- Top member of the pinboard frame in a desk hutch; it also anchors the strap that ties the desk to a wall.
- Datum: hutch top's underside (measure down), rear plane (measure forward), middle of the length.
- The hutch top is glued on above.
- Uprights 558 mm apart, with 8 mm dowel holes 17 mm forward, 11 and 27 mm down.
- Two frame stiles, 27 x 16 mm, meet it from below at 52 mm down. Each has one dowel, 265.5 mm from the middle and 17 mm forward.
- The pinboard's backer is 9 mm thick and flush with the rear plane; its upper edge is 34.5 mm down. Screws 43 mm down, 80 and 230 mm to each side, enter 11 mm.
- Strap bracket: one 3.5 mm screw at the middle, 20 mm down, entering 16 mm. Allow 100 N straight back.
- Dowels 8 x 30 mm, 12 mm in a face. Painted; 3,000 a year.

The strap's screw pulls straight out of this rail, so it should be solid wood. In beech, 100 N on 16 mm of thread is 100 / (3.5 x 16) = 1.8 N/mm², a light load. Its pilot is 21.5 mm deep in a 25 mm rail, so the front stays whole, and the screw lies 12 mm clear of the rebate.

The rail is sawn to 558 x 25 x 52 mm. A rebate 9 mm deep and 18 mm high along the lower rear edge takes the backer flush and gives its four screws a land to bite in. That leaves a 16 mm lip in front, which matches the stiles. The stile dowels sit in the middle of the lip with 4 mm of wood on each side.

Two dowels in each end stop the rail from twisting. Both lie above the rebate, in the full thickness.

The model, in FreeCAD:

```python
"""Upper cork rail."""

import FreeCAD as App
import Part
from FreeCAD import Vector

BOARD = 18
BACK_T = 9
DOWEL_IN_FACE, DOWEL_IN_END = (8, 13), (8, 19)  # diameter and depth for 8 x 30 dowels
DEEP_PILOT = (2.5, 21.5)
SHORT_PILOT = (2.5, 12.5)
POST = 50
POST_X = 570
BAY = 280
REAR_T, REAR_H = 25, 52
REBATE, REAR_DOWELS = 18, (11, 27)
REBATE_Z = REAR_H - REBATE
BACK_SCREW_Z = REBATE_Z + REBATE / 2
OUTER_X = POST_X + POST / 2 - BOARD / 2
INNER_X = OUTER_X - BAY - BOARD
CORK_SPAN = INNER_X - BOARD / 2
STILE_W = 27
STILE_T = REAR_T - BACK_T
STILE_X, STILE_Y = CORK_SPAN - STILE_W / 2, -BACK_T - STILE_T / 2
BACKER_SCREWS = (-230, -80, 80, 230)
STRAP_Z = 20


def drill(body, normal, points, diameter, depth):
    """Blind holes at points of a plane whose normal points out of the face."""
    holes = [Part.makeCylinder(diameter / 2, depth, Vector(*p), -normal) for p in points]
    return body.cut(holes)


def rebated_rail(span, screws, dowel_y):
    """A rail at the back, its rebate upward; the upper rails are fitted upside down."""
    profile = [
        (-REAR_T, 0),
        (0, 0),
        (0, REBATE_Z),
        (-BACK_T, REBATE_Z),
        (-BACK_T, REAR_H),
        (-REAR_T, REAR_H),
    ]
    outline = Part.makePolygon([Vector(-span, y, z) for y, z in profile + profile[:1]])
    rail = Part.Face(outline).extrude(Vector(2 * span, 0, 0))
    rail = drill(rail, Vector(-1, 0, 0), [(-span, dowel_y, z) for z in REAR_DOWELS], *DOWEL_IN_END)
    rail = drill(rail, Vector(1, 0, 0), [(span, dowel_y, z) for z in REAR_DOWELS], *DOWEL_IN_END)
    return drill(rail, Vector(0, 1, 0), [(x, -BACK_T, BACK_SCREW_Z) for x in screws], *SHORT_PILOT)


def cork_rail():
    rail = rebated_rail(CORK_SPAN, BACKER_SCREWS, STILE_Y)
    stiles = [(-STILE_X, STILE_Y, REAR_H), (STILE_X, STILE_Y, REAR_H)]
    return drill(rail, Vector(0, 0, 1), stiles, *DOWEL_IN_FACE)


result = drill(cork_rail(), Vector(0, 1, 0), [(0, 0, STRAP_Z)], *DEEP_PILOT)
Part.show(result)
```
